- Carries the six magnets of a small motor's rotor and closes their magnetic circuit.
- Datum: a 9 mm collar on the shaft, z = 0.
- Shaft: ground to 7.5 h5 (7.494 to 7.5) behind the collar.
- Magnets: six arcs of 48°, evenly spaced, inside diameter 15.06, outside 19.64, from z = 0 to 27. They are glued on and must keep their spacing while the glue sets.
- A thin sleeve goes over the magnets.
- Load: 0.19 N m at the peak, both ways, at up to 4,000 rpm.
- Volume: 20,000 a year.

The section is the same from end to end and the steel must carry flux, so a sintering die makes it in one stroke with little waste. Turning could not leave ribs.

The body is 15 across and 27 long, as long as the magnets. That leaves 3.75 of steel between bore and magnets for the flux.

Six ribs stand in the 12° gaps. At the core a gap is about 1.57 wide and a rib 1.5, so each magnet has one place and cannot creep while the glue cures. The ribs also back up the glue in torque. They are 0.8 high, well below the sleeve.

The bore is reamed to 7.48, at most 7.489 (H6's band), for a press fit and countersunk 0.3 at both ends, so it starts cleanly and either end can meet the collar. The loosest fit, 0.005 tight, should hold about 5 N m, an estimate to be tested.

The part in build123d (millimetres):

```python
"""Rotor core."""

from build123d import *

EDGE = 0.3
PRESS = 0.02
POLES, ROTOR_SHAFT_D, CORE_D, ROTOR_L = 6, 7.5, 15, 27
RIB_W, RIB_H = 1.5, 0.8  # between the magnets


def core_outline():
    with BuildSketch() as outline:
        Circle(CORE_D / 2)
        with PolarLocations(CORE_D / 2, POLES, 180 / POLES):
            RectangleRounded(2 * RIB_H, RIB_W, EDGE)
    return outline.sketch


with BuildPart() as core:
    with BuildSketch():
        add(core_outline())
        Circle((ROTOR_SHAFT_D - PRESS) / 2, mode=Mode.SUBTRACT)
    extrude(amount=ROTOR_L)
    chamfer(core.edges().filter_by(GeomType.CIRCLE).filter_by(lambda e: e.is_closed), EDGE)

result = core.part
```
